Under each motor of a quadcopter sits a landing foot that has to soften arrivals on tarmac. Datum: the motor axis at the arm's underside. The ground is 6 mm below, the arm 4 mm thick, its pad 18.5 mm wide and reaching 15.8 mm toward the tip. A 5 mm hole runs through the arm on the axis; leave its top 1.5 mm free for the motor. The motor's four M2 screws come from below at 45 degrees, on a 9 or 12 mm circle, and the motor must stay hard against the arm. The foot has to stay on before any motor is fitted, and afterwards under the hardest landing. We use 4,000 a year, so piece time counts.

TPU cushions the landing, and at 4,000 a year an open-and-shut mould repays its tool. But a motor clamped through soft plastic works loose. So on one diagonal the foot has slots 4.2 mm wide right through, and those two screw heads bear on the arm itself. On the other diagonal a 1.4 mm floor stays, with 5.3 mm wide pockets for washers, and those screws hold the foot. All four slots cover both hole circles.

Until then a 2 mm high spigot holds it. Its radius is 2.65 mm, with a ring of 2.75 mm, squeezed into the 5 mm hole. Below the pad the outline tapers to a small sole at 6 mm. The toe is cored from below to avoid a thick lump, and pockets have 1 degree of draft.

CAD program (build123d, mm):

```python
"""Foot. Origin on the motor axis, on the arm's underside."""

from build123d import *

DRAFT = 1  # degrees, on the moulded pieces
MAIN_T = 2
LOWER_Z = 4
ARM_Z = LOWER_Z + MAIN_T
MOTOR_CIRCLES = (9, 12)
MOTOR_HOLE_ANGLE = 45
MOTOR_BORE_D = 5
FOOT_TOP = [(19.5, 0, 3.6), (9.6, 5.1, 10), (4.7, 8.4, 2.5), (1, 6.5, 3.5), (-3.4, 9.4, 2.3), (-9.5, 6.3, 3)]
FOOT_RIM = 0.8
FOOT_SECTIONS = [(FOOT_RIM, FOOT_TOP),  # depth under the arm, and outline
                 (2.8, [(14.5, 0, 3), (8.8, 5, 4), (5.4, 7.9, 2.5), (1, 6.2, 3), (-4.4, 8.7, 2.3), (-9.5, 5.6, 3)]),
                 (ARM_Z, [(10, 0, 2), (6, 3, 2), (3.2, 4.6, 1), (0.4, 3.8, 1), (-2.6, 5, 1), (-6, 3, 1)])]  # the sole
SPIGOT_R = MOTOR_BORE_D / 2 + 0.15
SPIGOT = [(SPIGOT_R, 0), (SPIGOT_R, 0.9), (SPIGOT_R + 0.1, 1.1), (SPIGOT_R + 0.1, 1.4), (SPIGOT_R - 0.35, 2)]  # gripping ring and lead-in
FOOT_FLOOR, FOOT_SLOT_W, FOOT_HEAD_W, FOOT_WASHER_W = 1.4, 2.1, 4.2, 5.3
FOOT_CORE_X, FOOT_CORE_D = 10, 3  # cores out the toe from below


def other_side(corners):
    return [(x, -y, r) for x, y, r in corners]


def both_halves(half):
    return half + other_side([c for c in reversed(half) if c[1]])


def outline(corners):
    """A face through corners (x, y, radius)."""
    with BuildSketch(mode=Mode.PRIVATE) as shape:
        with BuildLine():
            Polyline([c[:2] for c in corners], close=True)
        make_face()
        for x, y, r in corners:
            if r:
                fillet(shape.vertices().sort_by_distance((x, y, 0))[0], r)
    return shape.sketch


inner, outer = (circle / 2 for circle in MOTOR_CIRCLES)
with BuildPart() as foot:
    for depth, half in FOOT_SECTIONS:
        with BuildSketch(Plane.XY.offset(-depth)):
            add(outline(both_halves(half)))
    loft(ruled=True)
    extrude(outline(both_halves(FOOT_TOP)), amount=FOOT_RIM, dir=(0, 0, -1))
    for angle, depth, width in ((MOTOR_HOLE_ANGLE, 0, FOOT_HEAD_W), (-MOTOR_HOLE_ANGLE, 0, FOOT_SLOT_W), (-MOTOR_HOLE_ANGLE, FOOT_FLOOR, FOOT_WASHER_W)):
        with BuildSketch(Plane.XY.offset(-depth)):
            with PolarLocations((inner + outer) / 2, 2, angle):
                SlotCenterToCenter(outer - inner, width)
        extrude(amount=-ARM_Z, taper=-DRAFT, mode=Mode.SUBTRACT)
    with BuildSketch(Plane.XY.offset(-FOOT_FLOOR)), Locations((FOOT_CORE_X, 0)):
        Circle(FOOT_CORE_D / 2)
    extrude(amount=-ARM_Z, taper=-DRAFT, mode=Mode.SUBTRACT)
    with BuildSketch(Plane.XZ):
        with BuildLine():
            Polyline((0, 0), *SPIGOT, (0, SPIGOT[-1][1]), close=True)
        make_face()
    revolve()

result = foot.part
```
